- Side guard in the right arm of a wheelchair. It keeps clothing off the track beside the rider.
- The arm is a loop of 25 mm square tube. Datum: x forward from the back post, y up from the top tube's centreline.
- The panel lies on the loop's outer side. A strut drops forward from (109, 0) at 45 degrees. The front tube drops from (578, 0), 12 degrees back from vertical, with a 100 mm bend at the top that starts at x 455.
- 4.2 mm tapping screws at (235, 0), (385, 0), (544, −160) and (167, −58).
- An arm pad sits on the top tube, held by M5 screws from below at x 212, 313 and 408.
- A plate sticks out sideways through the panel's plane from x 495 forward, y −5 to −11.
- Loads: a knee, and a small cloth pocket.
- Rain and mud. 300 a year.

Nothing heavy leans on this guard, so it is 1.5 mm aluminium 5052, which folds tightly without cracking and doesn't rust where screws scratch the paint.

The outline is laser-cut to lap the full width of the strut from x 152 forward, which leaves only a 12 mm corner open at the top rear. It follows the front bend, no more than 5 mm inside the tube's edge. The lower edge is free, about 200 mm below the top.

The upper edge is folded over the top tube. The flange covers the tube's whole width and lies under the arm pad, where the three pad screws clamp it through 6 mm holes. That hides the sheet's edge from the rider's arm and stiffens the panel. It ends at x 449, 6 mm before the tube starts to bend.

A notch clears the protruding plate by 6 mm behind and below. Four 4.5 mm holes take the tapping screws.

The model, in build123d:

```python
"""Right panel. x runs forward from the back post; y = 0 lies 39 above the top tube's centreline, and z = 0 is the tube's outer face."""

from math import radians, tan
from build123d import *

SEAT_TUBE = (25, 2)
HALF = SEAT_TUBE[0] / 2
ARM_BEND = 100
ARM_Y = -39
ARM_NOSE = (578, -39)
ARM_HEEL = (498, -422.5)
STRUT_X = 109
PAD_SCREWS = (212, 313, 408)
PANEL_T, PANEL_REAR, PANEL_BOTTOM, PANEL_SCREWS = 1.5, 152, -228, (235, 385)
STRUT_SCREW = 82
NOSE_SCREW = 164
TIP_Y, TIP_T, TIP_ROOT = -44, 6, (495, 523.5)


def outline(corners, radii=0):
    """A polygon with one corner radius, or one for each corner."""
    radii = radii if isinstance(radii, (list, tuple)) else [radii] * len(corners)
    with BuildSketch() as shape:
        turning = sum(a[0] * b[1] - a[1] * b[0] for a, b in zip(corners, corners[1:] + corners[:1]))
        Polygon(*(corners if turning > 0 else corners[::-1]), align=None)
        for corner, radius in zip(corners, radii):
            if radius:
                fillet(shape.vertices().sort_by_distance((*corner, 0))[0], radius)
    return shape.sketch


def flat(sketch, thickness):
    with BuildPart() as part:
        extrude(sketch, thickness, dir=(0, 0, 1))
    return part.part


def k_factor(radius, t):
    return 0.38 if radius <= t else 0.43 if radius <= 3 * t else 0.5


def allowance(angle, radius, t):
    return radians(abs(angle)) * (radius + k_factor(radius, t) * t)


def folded(blank, t, bends):
    """Folds a blank. A bend is (from, to, angle, radius): it begins at that line, and its flange lies to the right; outer bends come first."""
    part = flat(blank, t)
    for a, b, angle, radius in bends:
        along, used = Vector(b) - Vector(a), allowance(angle, radius, t)
        base = Plane(a, x_dir=along.cross(Vector(0, 0, 1)), z_dir=(0, 0, 1))
        beyond = lambda start: Solid.make_box(600, along.length + 0.02, 600, Plane(base.from_local_coords((start, -0.01, -300)), base.x_dir, base.z_dir))
        axis = Axis(Vector(a) + Vector(0, 0, t + radius if angle > 0 else -radius), along * (-1 if angle > 0 else 1))
        edge = Face(Wire.make_polygon([Vector(a), Vector(b), Vector(b) + (0, 0, t), Vector(a) + (0, 0, t)]))
        flange = (part & beyond(used)).translate(base.x_dir * -used).rotate(axis, abs(angle))
        part = part.cut(beyond(0)).fuse(Solid.revolve(edge, abs(angle), axis), flange)
    with BuildPart() as piece:
        add(part)
    return piece.part


NOSE_WAY = (Vector(ARM_HEEL) - Vector(ARM_NOSE)).normalized()
STRUT_WAY = (Vector(STRUT_X, ARM_Y) - Vector(ARM_HEEL)).normalized()
NOSE_CENTRE = (ARM_NOSE[0] - ARM_BEND * tan(radians(NOSE_WAY.get_angle(Vector(1, 0))) / 2), ARM_Y - ARM_BEND)
PANEL_HOLES = [(x, ARM_Y) for x in PANEL_SCREWS] + [tuple(p)[:2] for p in (Vector(ARM_NOSE) + NOSE_WAY * NOSE_SCREW, Vector(STRUT_X, ARM_Y) - STRUT_WAY * STRUT_SCREW)]


def side_panel_flat(s=-1):
    """The right panel as seen from outside; its flange lies on the top tube, under the pad."""
    top, flange_end = ARM_Y + HALF - PANEL_T, NOSE_CENTRE[0] - 6
    reach = top + allowance(90, PANEL_T, PANEL_T) + 2 * HALF - PANEL_T
    strut_edge = lambda y: STRUT_X - HALF / STRUT_WAY.Y + (y - ARM_Y) * STRUT_WAY.X / STRUT_WAY.Y
    nose_edge = lambda y: ARM_NOSE[0] - HALF / NOSE_WAY.Y + (y - ARM_Y) * NOSE_WAY.X / NOSE_WAY.Y
    corner_y = ARM_Y + (PANEL_REAR - strut_edge(ARM_Y)) * STRUT_WAY.Y / STRUT_WAY.X
    with BuildSketch() as blank:
        add(outline([(PANEL_REAR, top), (PANEL_REAR, corner_y), (strut_edge(PANEL_BOTTOM), PANEL_BOTTOM), (nose_edge(PANEL_BOTTOM), PANEL_BOTTOM),
                     (nose_edge(top - 3), top - 3), (flange_end, top - 3), (flange_end, top)], [0, 10, 10, 4, ARM_BEND + HALF - 4, 0, 0]))
        add(outline([(PANEL_REAR, top), (flange_end, top), (flange_end, reach), (PANEL_REAR, reach)], [0, 0, 3, 3]))
        with Locations((TIP_ROOT[0] - 6, TIP_Y - TIP_T - 6)):
            Rectangle(100, 40, align=Align.MIN, mode=Mode.SUBTRACT)  # clears the tip plate
        with Locations(*PANEL_HOLES):
            Circle(2.25, mode=Mode.SUBTRACT)
        with Locations(*[(x, reach - HALF) for x in PAD_SCREWS]):
            Circle(3, mode=Mode.SUBTRACT)
    return blank.sketch, PANEL_T, [((flange_end, top), (PANEL_REAR, top), 90 * s, PANEL_T)]


result = folded(*side_panel_flat(-1))
```
